Two a year: the diving plane of a small radio-controlled submarine. One sits on each end of a common cross shaft, and the same piece must serve port and starboard.

Datum: the hinge axis and the boat's centre line.
- Shaft: 3 mm, ending 30 mm out, with a flat on its aft side 1.1 mm from its centre. A 1.5 mm cross hole runs fore and aft, 17.5 mm out, for a spring pin 12 mm long.
- Lever and washer on the shaft: outer faces 13.25 mm out.
- Fixed fin ahead: 5 mm thick, trailing edge 3.3 mm ahead of the hinge, tip 37 mm out. Inboard of 22 mm the edge slants forward, to 5 mm ahead of the hinge at the pin, which leaves a way for the pin at full throw.
- Steering nozzle: sweeps out to 21.4 mm, from 22 mm behind the hinge aft.

The plane swings ±30° and needs most of its area well aft. The servo can put 0.15 N·m into it. It works in pool water and must be removable.

An L shape gets area aft without meeting the nozzle. The root is 12 mm long, from 2.5 mm ahead of the hinge to 9.5 mm behind. Outboard of 22 mm the blade carries on to 35.5 mm behind the hinge, 0.6 mm clear of the nozzle's sweep. The tip lines up with the fixed fin at 37 mm.

It is powder-printed in PA12, which makes the blind D bore without tooling. The blade is 5 mm thick, like the fin, and symmetrical, so turning it over gives the other side. Its edges are rounded to 1.5 mm; the front corner then swings at 2.9 mm, inside the fin's 3.3 mm.

The bore has 0.15 mm of play and runs 18 mm deep from the root at 13.4 mm, past the shaft's end. The pin keeps the plane on and, tight in both plane and shaft, takes the torque too: 0.15 N·m is 50 N at each side of the 3 mm shaft, little for a 1.5 mm spring pin. The flat has some 4° of slack in the bore, and bears only if the pin works loose. The pin's hole is drilled after printing and is as long as the root. Above, below and ahead of the bore 0.9 mm of nylon remains. The wall is thinner only at the bore's mouth, where the root's rounding runs it out to nothing over the last 1.6 mm; the pin sits 4 mm in, behind that.

The part in CadQuery (millimetres):

```python
"""Stern plane.

x runs forward from the boat's stern, with the hinge axis at x = 55; y runs out from the boat's centre line, and z = 0 is the middle of the blade.
The stock is the cross shaft.
"""

import math

import cadquery as cq

FIN_T = 5
FIN_EDGE = 1.5
PLANE_SPAN = 37
PLANE_X = 55
PLANE_ROOT = 13.4
PLANE_TRAIL, PLANE_NOTCH_X, PLANE_NOTCH_Y = 19.5, 45.5, 22
STERN_PLANE = ((PLANE_X + FIN_T / 2, PLANE_ROOT, 1.6), (PLANE_X + FIN_T / 2, PLANE_SPAN, 2), (PLANE_TRAIL, PLANE_SPAN, 3),
               (PLANE_TRAIL, PLANE_NOTCH_Y, 2.5), (PLANE_NOTCH_X, PLANE_NOTCH_Y, 3), (PLANE_NOTCH_X, PLANE_ROOT, 2))
STOCK_D = 3
STOCK_FLAT = 1.1
PLANE_PLAY = 0.15
PLANE_HOLE_DEPTH, PLANE_PIN_Y = 18, 17.5  # each plane has a D bore and a cross pin, which can be punched out at full throw
PLANE_PIN_D = 1.5


def fin_blank(corners):
    """A rounded blade on a polygon of (x, y, radius) corners."""
    fin = (
        cq.Workplane("XY")
        .workplane(offset=-FIN_T / 2)
        .polyline([c[:2] for c in corners])
        .close()
        .extrude(FIN_T)
    )
    for x, y, radius in corners:
        if radius:
            fin = fin.edges(cq.selectors.NearestToPointSelector((x, y, 0))).fillet(radius)
    return fin.faces("|Z").edges().fillet(FIN_EDGE)


def stock_hole(workplane, play, depth):
    """A D hole for the stock, its flat toward -x."""
    radius = (STOCK_D + play) / 2
    flat = STOCK_FLAT + play / 2
    half_chord = math.sqrt(radius**2 - flat**2)
    return (
        workplane
        .moveTo(-flat, -half_chord)
        .threePointArc((radius, 0), (-flat, half_chord))
        .close()
        .extrude(depth)
    )


bore_plane = cq.Plane(origin=(PLANE_X, PLANE_ROOT, 0), xDir=(1, 0, 0), normal=(0, 1, 0))
bore = stock_hole(cq.Workplane(bore_plane), PLANE_PLAY, PLANE_HOLE_DEPTH)
pin = cq.Workplane("YZ", origin=(0, PLANE_PIN_Y, 0)).circle(PLANE_PIN_D / 2).extrude(PLANE_X + FIN_T)

result = fin_blank(STERN_PLANE).cut(bore).cut(pin)
```
